This rail closes a welded cabinet frame near the floor, at front and rear. It is the sill under two hinged doors and takes the casters when the machine is rolled.

Datum: middle of the length, outer face, top face.

- Ends butt on corner posts 1200 mm apart and 80 deep. The posts are open toward the inside: the rail meets only their lips, which reach 25 in from the outer face.
- Four 40 mm square cross beams meet the inner face, 1.5 below the top, at x −540, −180, 270 and 540 (mirrored at the rear).
- Door pivots: bushes of 10 mm outside diameter at x ±587, 9.5 in from the outer face, in line with bushes in a rail above.
- A 40 × 20 door stop stands on the middle, 31.5 in.
- Caster pads, 60 long, 45 deep and 12 thick, bear 55 below the top at x ±495, their middles 50 in from the outer face. The wheels swivel and trail 20 from their stems. On uneven ground one caster carries 1700 N.
- Wiped daily with neutral cleaner.
- 120 a year.

The posts and caster pads set the outside at 80 × 55, so the open choice is the section. I take a closed 304 tube with a 2 mm wall, 1200 long. 80 × 55 is not a stock size, so it is folded from sheet as two channels, which are welded together along their edges and ground flush. It resists the twist from beams and casters, and stands the cleaner without paint.

With 1700 N on a caster 105 mm from the post, and its wheel trailing 20 farther from it, the moment is at most 1700 × 125 = 213 N m. The tube's section modulus is about 9500 mm³, so the stress is 22 MPa. At the posts only the outer 25 mm of the section is held; there the modulus is about 3200 mm³ and the bending stress at most 66 MPa.

The lower wall beside the caster pads is the weak spot. Each pad ends 25.5 short of the outer side wall. With the wheel trailing outward, about 1070 N crosses this gap and bends the wall with 1070 × 25.5 / 2 = 13.6 N m. Spread over some 110 mm of 2 mm wall, that is about 190 MPa, and 304 yields at about 210. This leaves no margin for a bump: before the frame is made, the pads must be made 80 deep instead of 45, flush with the rail's outer and inner faces, so that both side walls carry them. Their threads stay 50 in.

The only features are two 10 mm holes, 13 from each end, through the upper wall alone. The bushes press into them. They are reamed after the frame is welded, together with those above, because welding would pull finished holes out of line.

CAD program (FreeCAD, mm):

```python
"""Long base rail."""

import FreeCAD as App
import Part
from FreeCAD import Vector

WIDTH = 1360
DEPTH = 1200
POST = 80
FRAME_T = 2
TUBE_R = 4
BASE_Z = 115
BAY_Z = 170
SPANS = (WIDTH - 2 * POST, DEPTH - 2 * POST)  # clear between the posts: front and rear, sides
PIVOT_IN = 13
PIVOT_R = 9.5
BUSH_D = 10
Y = Vector(0, 1, 0)


def drill(shape, points, way, d, depth):
    for p in points:
        shape = shape.cut(Part.makeCylinder(d / 2, depth, p, way))
    return shape


def rounded_bar(w, h, length, r):
    """Bar along z, about its middle, with its long edges rounded."""
    bar = Part.makeBox(w, h, length, Vector(-w / 2, -h / 2, -length / 2))
    return bar.makeFillet(r, [e for e in bar.Edges if e.BoundBox.ZLength > length / 2])


def tube(w, h, length):
    """Rectangular tube along z, about its middle."""
    outer = rounded_bar(w, h, length, TUBE_R)
    inner = rounded_bar(w - 2 * FRAME_T, h - 2 * FRAME_T, length, TUBE_R - FRAME_T)
    return outer.cut(inner)


def pivot_holes(span):
    return [(a * (span / 2 - PIVOT_IN), PIVOT_R) for a in (-1, 1)]


def rail(side, height, upper, lower):
    """Tube between two posts, about its own middle: z along the face (the brief's x), x inward, y up. This one is reamed for door bushes in its upper wall only."""
    shape = tube(POST, height, SPANS[side])
    for holes, way in ((upper, -Y), (lower, Y)):
        points = [Vector(y - POST / 2, -way.y * height / 2, x) for x, y in holes]
        shape = drill(shape, points, way, BUSH_D, FRAME_T)
    return shape


side = 0

base = rail(side, BAY_Z - BASE_Z, [] if side else pivot_holes(SPANS[side]), [])

result = base
Part.show(result)
```
